The handle of a speaker case slides up 30 mm for carrying, on two guides. Each guide runs in a plastic bush with a 10.3 mm bore, 51 mm long. With the handle down, the underside of the steel grip bar is 53.5 mm above the bush's lower end. An M5 bolt from below passes through the guide into a nut on the bar, and clamps a large washer to the guide's lower end; that washer meets the bush and ends the travel. While the handle slides, a pull at the end of the grip presses the guide sideways against the bush ends with about 0.6 of its force. We need 4,000 a year.

The guide has two jobs: to slide, and to keep the washer at a fixed distance from the bar while the bolt is tight. A plain steel tube does both. Its length is the 53.5 mm to the bush's lower end plus 30 mm of travel, 83.5 mm. The bolt's clamping force passes through the tube, so tightening it can't pinch the bush.

Stock tube of 10 mm outside and 6 mm bore leaves, on the diameter, 0.3 mm of play in the bush and 1 mm round the bolt. The 2 mm wall stiffens the slender bolt against the sideways force, and the smooth outside spares the plastic from its thread.

It is sawn from S235 tube, faced at both ends, deburred and zinc plated. The bolt clamps the tube's end flat on the bar, so an end out of square tilts the guide. The 0.3 mm of play over the bush's 51 mm allows 0.06 mm across the 10 mm end before the guide binds; the ends are therefore faced square within 0.03 mm. A burr left by the saw would score the bush as the tube goes in. The tube needs no other machining.

The model, in FreeCAD:

```python
"""Lift sleeve."""

import FreeCAD as App
import Part
from FreeCAD import Vector

SKIN = 0.5  # grained leathercloth over the wood
TOP_T = 22
BAR_Z = 10
LIFT = 30
SLEEVE_D = 10
SLEEVE_BORE = 6
COLLAR_T = 3
BUSH_TAIL = 18
SPRING_L = BUSH_TAIL + LIFT
SLEEVE_L = BAR_Z + SKIN + TOP_T + COLLAR_T + SPRING_L

outer = Part.makeCylinder(SLEEVE_D / 2, SLEEVE_L)
bore = Part.makeCylinder(SLEEVE_BORE / 2, SLEEVE_L)
result = outer.cut(bore)
Part.show(result)
```
